A plug-in wall lamp's cord hangs down the wall from the lamp's mounting plate. This part hides it and keeps it straight.

- Cord: 6.4 mm across, jacketed and double insulated from the metalwork; threaded through before the lamp is wired.
- Top end: meets the underside of the mounting plate at a 10 mm hole, centred 12 mm from the wall.
- Lower down, a bought snap-in wall clip for an 11 mm round holds it.
- A soft barbed grommet is pressed into each end, to protect the cord.
- It should hide at least 430 mm of cord below the plate.
- Loads: only its own weight and the odd knock from furniture or a vacuum cleaner.
- In plain view beside satin-nickel metalwork, in a dry room.
- 30,000 a year.

The clip fixes the outside at 11 mm, and the cord needs 6.4 mm inside. Thin steel tube with a 0.6 mm wall gives a 9.8 mm bore, which leaves room for the grommets round the cord and lets the cord slide through easily.

Mild steel S235 takes brushed nickel to match the lamp, and is stiffer than a plastic tube of the same size. At 480 mm long it hides more than the 430 mm asked and weighs only about 74 g, light enough to be held by the upper grommet and a single clip.

The tube is sawn square and deburred, with no slots, bends or threads. The grommets line both cut ends, so the cord never touches an edge. With 11 mm outside and its axis 12 mm from the wall, it stands 6.5 mm clear of the plaster.

The model, in CadQuery:

```python
"""Cord cover."""

import cadquery as cq

COVER_D = 11
COVER_WALL = 0.6
COVER_L = 480
COVER_BORE = COVER_D - 2 * COVER_WALL

result = (
    cq.Workplane("XY")
    .circle(COVER_D / 2)
    .circle(COVER_BORE / 2)
    .extrude(COVER_L)
)
```
